- Lines the leg-side edge of a wooden hook that drops onto a 2 mm cord and carries a climbing toy.
- Datum: the inner corner of the hook, where its two straight edges meet at 100 degrees. This edge slopes down at 43 degrees and is straight for 41 mm.
- The hook is 2.5 mm thick. A tab 6 mm long stands on this edge, 22.5 mm from the corner.
- A second liner, 2.5 mm thick and 15 mm wide, covers the other edge. It has a notch 5.9 mm wide and 2.5 mm deep at the corner.
- The swinging cord may be met up to 25 mm to this side, and must slide to the corner.
- In a tug the cord presses with about 7 N. The toy must not twist on the cord.
- 40,000 a year; push fit, no glue.

A bare 2.5 mm edge would let the toy twist, so the liner lies flat along it and gives the cord 15 mm of width. Laser-cut 2.5 mm plywood is enough for 7 N.

It ends 39.5 mm from the corner. On the 43 degree slope that reaches 29 mm sideways, past the 25 mm where the cord may be met, and stops before the edge bends. The width tapers to 10.5 mm, with a round end.

The slot is 5.92 mm long and grips the 6 mm tab by its ends, with nibs for thick wood.

One short tab alone would let the liner twist. A tongue 5.5 mm wide and 2.5 mm long therefore enters the other liner's notch, with 0.2 mm on each side. The child puts the tongue in first and swings the liner down onto its tab.

The part in OpenSCAD (millimetres):

```openscad
// Long liner.

$fn = 96;

PLY = 2.5;
GRIP = 0.08;                    // a slot grips its tab by the ends, which are cut to size whatever the sheet's thickness
SLOT_EASE = 0.1;                // across the sheet it is easy, but for four nibs that a thick tab crushes
NIB_R = 1;
TAB_LEAD = 0.4;                 // lead-in on the corners of a tab
SHORT_TAB = 6;
LONG_SEAT = 22.5;
LINER_W = 15;
LINER_END_W = 10.5;
LINER_END_R = 4.8;
LONG_LINER_L = 39.5;
TONGUE_W = 5.5;
LINER_GAP = 0.4;
LINER_R = 1.5;

eps = 0.01;

// A tab that stands on the X axis, rooted just below it.
module tab(width, height = PLY) {
    polygon([
        [-width / 2, -eps],
        [width / 2, -eps],
        [width / 2, height - TAB_LEAD],
        [width / 2 - TAB_LEAD, height],
        [-width / 2 + TAB_LEAD, height],
        [-width / 2, height - TAB_LEAD]
    ]);
}

// The slot, along Y, for a tab of this length.
module slot(length) {
    difference() {
        square([PLY + SLOT_EASE, length - GRIP], center = true);
        for (x = [-1, 1], y = [-1, 1])
            translate([x * (PLY - GRIP + 2 * NIB_R) / 2, y * length / 4])
                circle(NIB_R);
    }
}

// A tapered liner, along Y from the hook's apex.
module liner_blank(start, end) {
    slope = (LINER_W - LINER_END_W) / 2 / (end - start);
    taper = atan(slope);

    // A pair of corner circles, tangent to the tapered sides.
    module corners(y, r) {
        x = LINER_W / 2 - slope * (y - start) - r / cos(taper);
        for (side = [-1, 1])
            translate([side * x, y])
                circle(r);
    }

    hull() {
        corners(end - LINER_END_R, LINER_END_R);
        corners(start + LINER_R, LINER_R);
    }
}

linear_extrude(PLY)
    difference() {
        union() {
            liner_blank(PLY + LINER_GAP, LONG_LINER_L);
            translate([0, PLY + LINER_GAP])
                rotate(180)
                    tab(TONGUE_W);
        }
        translate([0, LONG_SEAT])
            slot(SHORT_TAB);
    }
```
